A Ø22 cable tube leaves the side face of a robot's elbow housing and needs support a short way out. Design the piece between the housing and the tube's clip.

The datum is where the tube's centre line crosses the face. U points away from the elbow axis, V lies across it in the face, and W points out. The tube leans 15° from W towards U. Two M4 tapped holes are in the face at (U −7.2, V 21.8) and (−1.3, 32.3).

The plastic clip has a flat seat 13 × 12 mm, parallel to the tube and 17 mm from its centre, on the side towards the elbow axis. Its M4 thread is 37 mm along the tube and at V 4. It passes on up to 30 N along V and 8 N along U when the joint hits its stop.

A Ø186 head turns about the elbow axis, at U −123, from 11 mm out of the face. When the joint hits one of its stops, the arm that carries this head stands over the two screws, from 17 mm out of the face. Keep clear of both. 2,000 a year, indoors, with dust and splashes.

Two flat seats at an angle, with small loads, call for a sheet bracket with one bend. I laser-cut it from 2 mm S235, bend it once and tumble it, because hands meet its edges; then it is painted.

The foot lies on the housing and takes both M4 screws in 4.5 mm holes. The bend turns 105°, not 90°, so that the web stands parallel to the leaning tube and the clip seats flat. The inside radius is 2 mm, equal to the sheet.

The clip sits lower in V than the screws, so a 14 mm wide tongue reaches across from the web. The weakest place is its root, about 7 mm high and 2 mm thick. There 30 N × 31.5 mm on 16.3 mm³ makes 58 MPa. The 30 N acts at the tube's centre, 18 mm from the middle of the sheet, so it also bends the root flatwise: 540 N mm on 4.7 mm³ makes 116 MPa. The 8 N along U adds about 20 MPa of bending and 35 MPa of shear; together they come to about 203 MPa. The steel yields at 235 MPa, so the root holds, but with only 14% to spare.

The bend comes no nearer the elbow axis than about 104 mm. The turning head has a radius of 93 mm, so 11 mm remain. Under the head's arm the web ends 13.6 mm out of the face, which leaves 3.4 mm; only the tongue goes further out, beside the arm.

CAD program (build123d, mm):

```python
"""Guide stay."""

import math
from types import SimpleNamespace as Sizes
from build123d import *

ELBOW_RISE = 20
CLEAR = {3: 3.4, 4: 4.5, 5: 5.5, 6: 6.6, 8: 9, 10: 11, 12: 13.5}  # ISO 273, medium
CYCLO_S = Sizes(d=172, flange=18, screw_r=79, screws=12, m=6, spigot=140, depth=14, nose=144, out=30, carrier=120, out_r=38, out_m=8, input=23, wheel=72, motor=72, hole=45, ratio=36.5)
A3_SEAT = -62
GUIDE = Sizes(d=22, bore=19, bends=(33, 58), r=123, turn=29.5, slant=15, seat=25, knee=95, apex=(-5, -230, -3), hatch=-176, tail=22)  # its leg passes the stay at r from the elbow's axis, and slants away from it
STAY = Sizes(t=2, web=-17, toe=6, low=15, high=42, wide=9, middle=4, half=7, clip=37, clip_l=12, rib_x=90, rib_w=13, rib_top=75, screws=(56, 68))  # in U, in V and along the tube; the rib and the screws are in the housing's own frame
AXES = {"+X": (1, 0, 0), "-X": (-1, 0, 0), "+Y": (0, 1, 0), "-Y": (0, -1, 0), "+Z": (0, 0, 1), "-Z": (0, 0, -1)}
MIDDLE = [(0, 0)]


def facing(way, x=0, y=0, z=0):
    return Plane((x, y, z), x_dir=AXES["+Y" if "X" in way else "+X"], z_dir=AXES[way])


def shifted(plane, u=0, v=0, w=0, turn=0):
    return Plane(plane.location * Pos(u, v, w) * Rot(0, 0, turn))


def within(outer, inner):
    return Plane(outer.location * inner.location)


def corner_arcs(corners):
    """Each corner as (start, middle, end, centre); a sharp one has no centre."""
    arcs = []
    for before, here, after in zip(corners[-1:] + corners[:-1], corners, corners[1:] + corners[:1]):
        p, r = Vector(here[:2]), here[2] if len(here) > 2 else 0
        if not r:
            arcs.append((p, p, p, None))
            continue
        a, b = (Vector(before[:2]) - p).normalized(), (Vector(after[:2]) - p).normalized()
        half, inward = math.acos(a.dot(b)) / 2, (a + b).normalized()
        centre = p + inward * (r / math.sin(half))
        arcs.append((p + a * (r / math.tan(half)), centre - inward * r, p + b * (r / math.tan(half)), centre))
    return arcs


def sketch(plane, corners):
    arcs = corner_arcs(corners)
    with BuildSketch(plane) as drawn:
        with BuildLine():
            for (start, middle, end, centre), following in zip(arcs, arcs[1:] + arcs[:1]):
                if centre is not None:
                    ThreePointArc(start, middle, end)
                if (following[0] - end).length > 1e-6:
                    Line(end, following[0])
        make_face()
    return drawn.sketch


def prism(plane, corners, height, taper=0, mode=Mode.ADD):
    extrude(sketch(plane, corners), amount=height, dir=plane.z_dir, taper=taper, mode=mode)


def revolved(profile, plane=Plane.XY, arc=360, mode=Mode.ADD):
    revolve(sketch(Plane(plane.origin, x_dir=plane.x_dir, z_dir=-plane.y_dir), profile), Axis(plane.origin, plane.z_dir), arc, mode=mode)


def disc(d, low, high, plane=Plane.XY, at=MIDDLE, hole=0, mode=Mode.ADD):
    with BuildSketch(plane.offset(low)) as drawn:
        with Locations(*at):
            Circle(d / 2)
            if hole:
                Circle(hole / 2, mode=Mode.SUBTRACT)
    extrude(drawn.sketch, amount=high - low, dir=plane.z_dir, mode=mode)


STAY_FACE = shifted(shifted(facing("-Y", 0, A3_SEAT - CYCLO_S.flange, -ELBOW_RISE), turn=GUIDE.turn), GUIDE.r)
STAY_LEG = Plane(Rot(0, GUIDE.slant, 0))
STAY_SCREWS = [tuple(STAY_FACE.to_local_coords(Vector(STAY.rib_x, 0, z)))[:2] for z in STAY.screws]
STAY_BACK = within(STAY_LEG, facing("-X", STAY.web - STAY.t, STAY.middle, STAY.clip))
STAY_HEEL = Vector((STAY.web + STAY.t) / math.cos(math.radians(GUIDE.slant)) + 2 * STAY.t * math.tan(math.radians(GUIDE.slant)), 0, 2 * STAY.t)  # centre of its bend


def stay_outline():
    """The corners of the foot (U, V) and of the web (V, along the tube), each from one end of the bend to the other."""
    end, root, under, over = STAY.clip + STAY.half, STAY_LEG.to_local_coords(STAY_HEEL).Z, STAY.middle - STAY.half, STAY.middle + STAY.half
    return ([(STAY_HEEL.X, STAY.low, 0), (STAY.toe, STAY.low, 4), (STAY.toe, STAY.high, 4), (STAY_HEEL.X, STAY.high, 0)],
            [(STAY.high, root, 0), (STAY.high, STAY.wide, 3), (over, STAY.wide, 5), (over, end, 4), (under, end, 4), (under, root + STAY.t, 4), (STAY.low, root + STAY.t, 1), (STAY.low, root, 0)])


(foot, web), t = stay_outline(), STAY.t
with BuildPart() as stay:
    prism(Plane.XY, foot, t)
    revolved([(t, STAY.low), (2 * t, STAY.low), (2 * t, STAY.high), (t, STAY.high)], Plane(STAY_HEEL, x_dir=(0, 0, -1), z_dir=(0, 1, 0)), 90 + GUIDE.slant)
    prism(within(STAY_LEG, facing("+X", STAY.web - t)), web, t)
    disc(CLEAR[4], 0, t, at=STAY_SCREWS, mode=Mode.SUBTRACT)
    disc(CLEAR[4], -t, 0, STAY_BACK, mode=Mode.SUBTRACT)

result = stay.part
```
